A tablet hangs in front of a gel imager, below the overhanging roof of its camera hood, and needs an arm between the two. The datum is the line where the plane behind the tablet holder meets the roof's flat underside. From there the plane runs down and forward, 18° off the vertical. The roof is 1.9 mm steel with two M4 threads, 29 mm behind the datum and 50 mm apart. The holder has two M4 studs 100 mm apart, 88 mm down the slope, that point backwards through the plane and are tightened by hand from behind. The tablet weighs 580 g, and users push its lower edge, 173 mm down the slope, with up to 10 N. Two USB leads pass nearby. Yearly need: 300.

Two flat faces at a fixed angle call for one bent sheet: laser-cut DC01, 1.9 mm thick, one bend, powder coated.

The push bends it most at the screws. There 10 N x 182 mm = 1820 N mm acts on the 121 mm beside the holes, whose section modulus is 121 x 1.9² / 6 = 73 mm³. That gives only 25 MPa, so sway, not strength, asks for the 1.9 mm.

The upper flange runs 39 mm back under the roof, which leaves 10 mm behind the screw line. The sloping leg is 140 mm long, so it backs the holder below the studs too. Its 130 mm width leaves 15 mm outside each stud.

All four holes are 4.5 mm, which gives M4 some play after coating. The free corners are rounded 5 mm because hands reach behind to the nuts. Rounded corners alone would leave the same hands the laser's sharp edges, so these are broken by 0.3 mm all round, the window's too, before coating. A 70 x 30 mm window is cut in the leg below the studs, where little bending is left.

The model, in build123d:

```python
"""Tablet bracket. The brief's datum is the line x = 73, z = 540; x points forward and z up."""

from build123d import *

T = 1.21
T_HEAVY = 1.9
BEND = 1.5
BEND_HEAVY = 2
M4_CLEAR = 4.5
EDGE_BREAK = 0.3  # on the cut edges that a hand meets
SIDES = (-1, 1)
SOFFIT = 540
TABLET_TILT = 18
BRACKET_X = 73
DESK = Pos(BRACKET_X, 0, SOFFIT) * Rot(0, -TABLET_TILT, 0)
BRACKET_HALF, BRACKET_LONG, BRACKET_ROOT, WING_Y, WING_Z = 65, 140, 34, 50, -88
UP = (0, 0, 1)
DOWN = (0, 0, -1)
REARWARD = (-1, 0, 0)


def at(x, y, z, way=UP):
    """A place whose z axis points along way: the side of a screw's head."""
    return Plane((x, y, z), z_dir=way).location


BRACKET_SCREWS = [at(44, s * 25, SOFFIT - T_HEAVY, DOWN) for s in SIDES]
WING_STUDS = [DESK * at(2 * T, s * WING_Y, WING_Z, REARWARD) for s in SIDES]


def folded(plane, points, thick=T, bend=BEND):
    """Section of a bent sheet that lies to the left of points; a third number is that corner's inside radius."""
    radii = []
    for a, b, c in zip(points, points[1:], points[2:]):
        left = (b[0] - a[0]) * (c[1] - b[1]) > (b[1] - a[1]) * (c[0] - b[0])
        radii.append((b[2] if len(b) > 2 else bend) + thick * left)
    with BuildSketch(plane) as section:
        with BuildLine():
            FilletPolyline([point[:2] for point in points], radius=radii)
            offset(amount=thick, side=Side.LEFT)
        make_face()
    return section.sketch


def holes(places, d, depth=12):
    with Locations(places):
        Hole(d / 2, depth)


end = (DESK * Pos(0, 0, -BRACKET_LONG)).position
with BuildPart() as bracket:
    extrude(folded(Plane.XZ, [(end.X, end.Z), (BRACKET_X, SOFFIT), (BRACKET_ROOT, SOFFIT)], T_HEAVY, BEND_HEAVY), BRACKET_HALF, both=True)
    fillet([edge for edge in bracket.edges().filter_by(GeomType.LINE) if edge.length < 2], 5)
    with BuildSketch(Plane(DESK * Plane.YZ.location)), Locations((0, -115)):
        RectangleRounded(70, 30, 5)
    extrude(amount=-T_HEAVY, mode=Mode.SUBTRACT)
    # Both rims of the plate and of its window; the short edges run through the sheet, the full-width ones along the bend
    chamfer(bracket.edges().filter_by(lambda edge: 2 < edge.length < 2 * BRACKET_HALF - 1), EDGE_BREAK)
    holes(BRACKET_SCREWS + WING_STUDS, M4_CLEAR)

result = bracket.part
```
